Design the side plate of a small robot's forearm. Two identical plates, their inner faces 20 mm apart, carry the forearm's pivots between them.

Datum: the elbow's axis, with the wrist forward.

- Elbow: flanged ball bearing 8 x 16 x 5 mm, flange 1.1 mm.
- Tail pivot 31 mm behind and wrist pivot 160 mm ahead, in line with the elbow: flanged bearings 3 x 10 x 4 mm, flange 1 mm.
- The pivot distances must match on both plates, or the linkage binds.
- A rod drives the tail. With the motor stalled, one plate takes up to 250 N there, at 40° to the line of pivots.
- Leads run between the plates past the elbow, pass out through one plate about 110 mm ahead of it, and go on to the wrist outside that plate.
- An elbow stop meets the lower edge, which must be straight and 10 to 11 mm below the pivots.
- 400 a year, indoors.

Matching pivots matter more than strength here. The outline is laser-cut in 6061, then all three bearing seats are reamed in one jig, so every plate has the same 31 and 160 mm.

A thickness of 3 mm suits the small bearings: behind its flange the outer ring is 3 mm long, and the seat holds all of it but the 0.3 mm at the lead-in. Seats are 0.01 mm under size for a press fit.

The stalled rod bends the plate with 250 x sin 40° x 31 = 5.0 N m at the elbow. There the plate is about 55 mm deep, and even across the bearing hole, with the rod's lengthwise pull added, the stress stays below 20 MPa. The depth therefore serves stiffness and the leads, and two windows take out weight. The front window is also the leads' way out, so it must stay open.

Five spacer holes lie along the upper and lower edges, which ties the pair into a box and leaves a way for the leads. The belly is one straight edge for the stop.

The model, in OpenSCAD:

```openscad
// Forearm plate.

$fn = 96;

T30 = 3.04;
CLEAR_M3 = 3.4;
LEAD_IN = 0.3;
F623 = [3, 10, 4, 5.2, 11.5, 1];
F688 = [8, 16, 5, 10.6, 18, 1.1];
BEARING_PRESS = 0.01;  // N7 seats
F623_SEAT = F623[1] - BEARING_PRESS;
F688_SEAT = F688[1] - BEARING_PRESS;
FOREARM = 160;
TAIL = 31;
FORE_SPACERS = [[25, 40], [80, 37.5], [63, -3], [103, -3], [145, -3]];
FORE_BELLY = [[170, -11], [-41, -10]];
eps = 0.01;

function xy(c) = [c[0], c[1]];
function unit(v) = v / norm(v);

// The arc that rounds the corner at p, between the unit directions a and b of its sides.
function corner_arc(p, a, b, r) =
    let (
        half = acos(max(-1, min(1, a * b))) / 2,
        centre = p + unit(a + b) * r / sin(half),
        start = p + a * r / tan(half) - centre,
        from = atan2(start[1], start[0]),
        sweep = 180 - 2 * half,
        steps = max(2, ceil(sweep * $fn / 360))
    )
    [for (i = [0 : steps]) centre + r * [cos(from + sweep * i / steps), sin(from + sweep * i / steps)]];

// A convex, counterclockwise polygon whose corners are [x, y], or [x, y, a radius of their own].
module rounded(corners, radius = 0) {
    n = len(corners);
    polygon([
        for (i = [0 : n - 1])
            let (
                here = corners[i],
                p = xy(here),
                a = unit(xy(corners[(i + n - 1) % n]) - p),
                b = unit(xy(corners[(i + 1) % n]) - p),
                r = len(here) > 2 ? here[2] : radius
            )
            each (r > 0 ? corner_arc(p, a, b, r) : [p])
    ]);
}

module holes(points, d) {
    for (at = points) translate(at) circle(d = d);
}

// A through bore with a lead-in at the top face.
module ream(d, points, t) {
    for (at = points) translate(at) {
        translate([0, 0, -eps]) cylinder(d = d, h = t + 2 * eps);
        translate([0, 0, t - LEAD_IN])
            cylinder(r1 = d / 2, r2 = d / 2 + LEAD_IN + eps, h = LEAD_IN + eps);
    }
}

module forearm_bores() {
    ream(F623_SEAT, [[-TAIL, 0], [FOREARM, 0]], T30);
    ream(F688_SEAT, [[0, 0]], T30);
}

difference() {
    linear_extrude(T30) difference() {
        rounded([
            [each FORE_BELLY[1], 9], [each FORE_BELLY[0], 10], [170, 8, 14],
            [157, 25, 20], [80, 42.5, 30], [0, 46, 7], [-41, 5, 9]
        ]);
        rounded([[15, 5], [59, 5], [59, 31], [28, 31], [15, 18]], 3);
        rounded([[69, 5], [143, 4], [143, 16], [69, 31]], 3);
        holes(FORE_SPACERS, CLEAR_M3);
    }
    forearm_bores();
}
```
